In a robot's elbow, a reducer's output is bolted to the inside of a casting's cheek. One piece must line the two up, carry the bearing of the reducer's input shaft and keep the grease in. Levels count from the reducer's output face, outward positive.

- Reducer: recess 50 mm across, 4 mm deep; eight M8 threads on a 69 mm circle.
- Cheek: 10 mm thick, bore 50 H7; outside it, a round seat 87 mm across.
- Input bearing 20 × 42 × 12, from −4 to 8.
- Shaft seal 25 × 40 × 7, running on a 25 mm sleeve between 8 and 18.5.
- A belt pulley turns outside: hub 26 mm across from 18.5, rim from 25.
- Belt load on the shaft about 300 N; joint torque up to 450 N m, carried by the bolts' friction.
- 600 needed yearly.

Everything here depends on one axis, so spigot, bearing seat and bore are turned in one chucking from C45 bar.

The 49.97 mm spigot runs through the cheek and 3.7 mm into the reducer's recess, and so centres both. An 85 mm flange, 4 mm thick, lies under the eight bolt heads and spreads their load over the cheek. With 8 mm heads the bolts end at 22, below the pulley's rim.

The bearing's seat leaves 4 mm of wall in the spigot. A shoulder 0.1 mm beyond the bearing keeps it from walking out. Above that, a 50 mm boss holds the shaft seal and ends at 17, short of the pulley's hub.

Grease could still creep under the bearing and out round the spigot. The spigot's inner end is therefore stepped for a 42 × 2 O-ring, which the recess's floor squeezes from 2 to 1.6 mm. The ring is blackened.

The model, in build123d:

```python
"""J3 centring ring."""

import math
from types import SimpleNamespace as Sizes
from build123d import *

UPPER_ARM = 565
NEAR = TOP = Plane.XY  # sketch: X, Y
CENTRE = (0, 0)
J3_AT = (UPPER_ARM, 0)
FORK_3 = Sizes(at=J3_AT, pad=50, floor=60, hub=48.5, hub_d=128)
REDUCER_3 = Sizes(d=118, flange=(9, 20), bolts=(107, 12, 5, 15), body=96, length=50, carrier=84, taps=(69, 8, 8, 22.5), recess=(50, 4), lip=None, shaft=30, bore=14, span=(8, 45.7), end=None, ratio=80)
REDUCER_5 = Sizes(d=90, flange=(5, 10), bolts=(82, 6, 3, 30), body=74, length=18, carrier=68, taps=(60, 8, 3, 0), recess=(50, 3), lip=None, shaft=32, bore=12, span=(3, 13.7), end=None, ratio=101)  # 101 to 1, with the case as output


def polar(r, angle, about=CENTRE):
    return (about[0] + r * math.cos(math.radians(angle)), about[1] + r * math.sin(math.radians(angle)))


BEARING_6806 = (30, 42, 7)
BEARING_6004 = (20, 42, 12)
INPUT_SEAL = (25, 40)
SEAL_WIDTH = 7
RING_FLANGE, WRIST_RING_FLANGE, INPUT_BEARING_LEVEL = 4, 1.5, -4
FIT = 0.03
PRESS = 0.02  # interference of the bearing's outer ring, which shoulders also shut in
LEAD = 0.5  # lead-in chamfer
SQUEEZE = 0.2
RING_O_RING = (42, 2)
CLEARANCE = {3: 3.4, 4: 4.5, 5: 5.5, 6: 6.6, 8: 9, 10: 11}


def outline(circles, inset=0):
    """The face inside a string drawn round the circles."""
    rings, spans, edges = [(complex(x, y), r - inset) for x, y, r in circles], [], []
    for (a, ra), (b, rb) in zip(rings, rings[1:] + rings[:1]):
        share = (ra - rb) / abs(b - a)
        out = (b - a) / abs(b - a) * complex(share, -math.sqrt(1 - share * share))
        spans.append([(p.real, p.imag, 0) for p in (a + ra * out, b + rb * out, out * 1j)])
    for (start, end, way), (following, _, _) in zip(spans, spans[1:] + spans[:1]):
        edges += [Edge.make_line(start, end), Edge.make_tangent_arc(end, way, following)]
    return Face(Wire(edges))


def oblong(x0, x1, y0, y1, r):
    """The circles of a rectangle with round corners."""
    return [(x1 - r, y1 - r, r), (x0 + r, y1 - r, r), (x0 + r, y0 + r, r), (x1 - r, y0 + r, r)]


def prism(face, z0, z1, at=Plane.XY, draft=0):
    """The face, extruded from z0 to z1 of a plane; it narrows toward z1 by the draft."""
    with BuildPart() as block:
        with BuildSketch(at.offset(z0)):
            add(face)
        extrude(amount=z1 - z0, taper=draft)
    return block.part


def turned(profile, at=Plane.XY):
    """The closed profile of (diameter, z) corners, revolved about a plane's normal."""
    with BuildPart() as part:
        with BuildSketch(Plane(at.origin, at.x_dir, -at.y_dir)):
            Polygon(*[(d / 2, z) for d, z in profile], align=None)
        revolve(axis=Axis(at.origin, at.z_dir))
    return part.part


def block(box, r, z0, z1, at=Plane.XY, draft=0):
    return prism(outline(oblong(*box, r)), z0, z1, at, draft)


def shifted(point, at=Plane.XY):
    return Plane(at.from_local_coords((*point, 0)), at.x_dir, at.z_dir)


def circle(bolts, centre=CENTRE):
    d, count, _, first = bolts
    return [polar(d / 2, first + 360 * k / count, centre) for k in range(count)]


def broken(profile, corners_at, size=LEAD):
    """A turned profile with a chamfer at each of the numbered corners."""
    out = []
    for k, (d, z) in enumerate(profile):
        for d2, z2 in (profile[k - 1], profile[(k + 1) % len(profile)]) if k in corners_at else [(d, z)]:
            share = size / (math.hypot((d2 - d) / 2, z2 - z) or 1)
            out.append((d + (d2 - d) * share, z + (z2 - z) * share))
    return out


def holes(at, level, points, d, depth, through=True, ream=False, cone=0):
    return Sizes(kind="hole", at=at, points=points, d=d, top=level, floor=level - depth, through=through, ream=ream, cone=cone)


def arc_slot(r, width, span):
    with BuildSketch() as slot:
        SlotArc(Edge.make_circle(r, start_angle=span[0], end_angle=span[1]), width)
    return slot.sketch


def cutter(f):
    """The solids that a feature takes away."""
    if f.kind in ("face", "pocket"):
        return [block(f.box, getattr(f, "r", 1), f.floor, f.top, f.at)]
    if f.kind == "groove":
        return [prism(arc_slot(f.r, f.width, f.span), f.floor, f.top, f.at)]
    profile = [(0, f.top), (f.d, f.top), (f.d, f.floor), (0, f.floor - getattr(f, "cone", 0))]
    if f.kind == "spigot":
        profile = [(f.d, f.floor), (f.outside, f.floor), (f.outside, f.top), (f.d - 2 * f.lead, f.top), *([(f.d, f.top - f.lead)] if f.lead else [])]
    if f.kind == "bore" and f.fit:
        profile[1:2] = [(f.d + 2 * LEAD, f.top), (f.d, f.top - LEAD)]
    if f.kind == "tap" and not f.through:
        profile[3:] = [(f.d - f.pitch, f.floor), (f.d - f.pitch, f.floor - 2.5 * f.pitch), (0, f.floor - 2.5 * f.pitch)]
    if f.kind == "hole" and f.ream and not f.through:
        profile[3:] = [(f.d - 0.2, f.floor), (f.d - 0.2, f.floor - 1), (0, f.floor - 1)]
    return [turned(profile, shifted(point, f.at)) for point in f.points]


def machine(features):
    """Cuts the features from the piece that is being built, one after the other."""
    for feature in features.values():
        add(cutter(feature), mode=Mode.SUBTRACT, clean=False)


SLEEVE_LEVEL = INPUT_BEARING_LEVEL + BEARING_6004[2]
SEAL_LEVEL = SLEEVE_LEVEL + 2
O_RING_ROOF = INPUT_BEARING_LEVEL + (1 - SQUEEZE) * RING_O_RING[1]
J5_BEARING_LEVEL = -REDUCER_5.recess[1]


def ring_profile(fork, reducer):
    """A spigot through the cheek into the carrier, a flange under the bolts, a seat for the input bearing; at J2 and J3, seats for an O-ring and a lip seal"""
    wall, pilot, flange, end = fork.floor - fork.pad, reducer.recess[0] - FIT, reducer.carrier + 1, 0.3 - reducer.recess[1]
    outside = [(pilot, end), (pilot, wall), (flange, wall)]
    if reducer is REDUCER_5:
        seat, lip, top = BEARING_6806[1], J5_BEARING_LEVEL + BEARING_6806[2] + 0.1, wall + WRIST_RING_FLANGE
        return broken([(seat, end), *outside, (flange, top), (38.5, top), (38.5, lip), (seat, lip)], [0, 1])
    seat, lip, top, boss, gland = BEARING_6004[1] - PRESS, SLEEVE_LEVEL + 0.1, wall + RING_FLANGE, SEAL_LEVEL + SEAL_WIDTH, RING_O_RING[0] + 2.6 * RING_O_RING[1]
    return broken([(gland, end), *outside, (flange, top), (50, top), (50, boss), (INPUT_SEAL[1], boss), (INPUT_SEAL[1], SEAL_LEVEL), (36, SEAL_LEVEL), (36, lip), (seat, lip),
                   (seat, O_RING_ROOF), (gland, O_RING_ROOF)], [1, 4, 7, 12])


def ring_cuts(fork, reducer):
    thick = WRIST_RING_FLANGE if reducer is REDUCER_5 else RING_FLANGE
    return {"carrier bolts": holes(TOP, fork.floor - fork.pad + thick, circle(reducer.taps), CLEARANCE[reducer.taps[2]], thick)}


profile = ring_profile(FORK_3, REDUCER_3)
cuts = ring_cuts(FORK_3, REDUCER_3)

with BuildPart() as piece:
    add(turned(profile))
    machine(cuts or {})

result = piece.part
```
